Along its right side, a patrol robot's plastic deck cover has a skirt that scrapes walls and gateposts. It needs a scuff guard that follows the skirt's lower edge.

Taking the front lower corner of the skirt as datum:
- The lower edge runs level for 478 mm, then rises 25 mm over the next 77 mm.
- The skirt's face is 86 mm high, with a rounded shoulder on top, and ends 561 mm behind the datum. Its flat part reaches 77 mm up from 90 mm behind the datum onward. Ahead of that it falls to 70 mm up at 6 mm behind the datum and 55 mm at the datum itself, where the cover rounds off to the front.
- Two M4 screws hold the skirt, 121 and 405 mm behind the datum and 50 mm up. Their heads are 7.6 mm across. A dealer must be able to undo them with the guard in place.
- The cover is painted ABS, 4 mm thick.
- It stands outdoors all year.

Yearly need: 200.

Sun, rain and rubbing call for a plastic coloured right through, so I use ASA. The section is constant apart from the two ends, which makes it an extrusion, sawn to 555 mm.

Seven ribs at 11.2 mm pitch make it 78.4 mm high, nearly the whole skirt. They stand 3 mm proud of a 2.5 mm base, 5.5 mm in all, and take the rubbing on their rounded tips. The flat back is taped to the cover, so the 4 mm ABS gets no more holes.

Router cuts fit it to this side. The tail is trimmed along the rising edge, 25 mm over 77 mm, so nothing hangs below the skirt. Two 12 mm holes then clear the 7.6 mm screw heads, with room for a tool and for small errors in placing the strip.

The front upper corner is routed off too, in a straight line from 54 mm up at the front end to the top edge 90 mm further back. Left square, it would run past the flat of the skirt and stand about 7 mm off the cover, where a gatepost could catch it and peel the strip away.

The model, in FreeCAD:

```python
"""Right side strip. The datum corner is at x = -45, y = 0, z = 0; aft is -X, up is +Y, and +Z points out from the skirt."""

import FreeCAD as App
import Part
from FreeCAD import Vector

BONNET_Z = 515
DECK_HEM = [(45, 483), (523, 483), (600, 508)]  # lower edge of the skirt in the robot's own coordinates: y aft, z up
RIB_PITCH, RIB_BASE, RIB_HIGH = 11.2, 2.5, 5.5
SIDE_RIBS = 7
CORNER_CUT = (90, 54)  # the front upper corner, where the cover rounds off: length along the top edge, and height left at the front end
STRAP_YS, STRAP_SCREW_Z = (166, 450), 533


def prism(points, direction):
    return Part.Face(Part.makePolygon(points + points[:1])).extrude(direction)


def ribbed(count, x0, x1):
    """A ribbed strip from x0 to x1, its back on z = 0."""
    points = [(count * RIB_PITCH, 0), (0, 0), (0, RIB_BASE)]
    for y in (i * RIB_PITCH for i in range(count)):
        points += [(y + 1, RIB_BASE), (y + 2, RIB_HIGH), (y + RIB_PITCH - 2, RIB_HIGH), (y + RIB_PITCH - 1, RIB_BASE)]
    points.append((count * RIB_PITCH, RIB_BASE))
    strip = prism([Vector(x0, y, z) for y, z in points], Vector(x1 - x0, 0, 0))
    crests = [e for e in strip.Edges if abs(e.CenterOfMass.z - RIB_HIGH) < 0.01 and e.Length > RIB_PITCH]
    return strip.makeFillet(2, crests)


STRIP_DROP, STRIP_RISE = BONNET_Z - DECK_HEM[0][1], DECK_HEM[2][1] - DECK_HEM[0][1]


def make_left_side_strip():
    (front, _), (knee, _), (rear, _) = DECK_HEM
    top = SIDE_RIBS * RIB_PITCH
    up = Vector(0, 0, RIB_HIGH)
    strip = ribbed(SIDE_RIBS, front, rear)
    strip = strip.cut(prism([Vector(knee, 0, 0), Vector(rear, 0, 0), Vector(rear, STRIP_RISE, 0)], up))
    strip = strip.cut(prism([Vector(front, CORNER_CUT[1], 0), Vector(front + CORNER_CUT[0], top, 0), Vector(front, top, 0)], up))
    for y in STRAP_YS:
        strip = strip.cut(Part.makeCylinder(12 / 2, RIB_HIGH, Vector(y, STRAP_SCREW_Z - BONNET_Z + STRIP_DROP, 0)))
    return strip


result = make_left_side_strip().mirror(Vector(0, 0, 0), Vector(1, 0, 0))
Part.show(result)
```
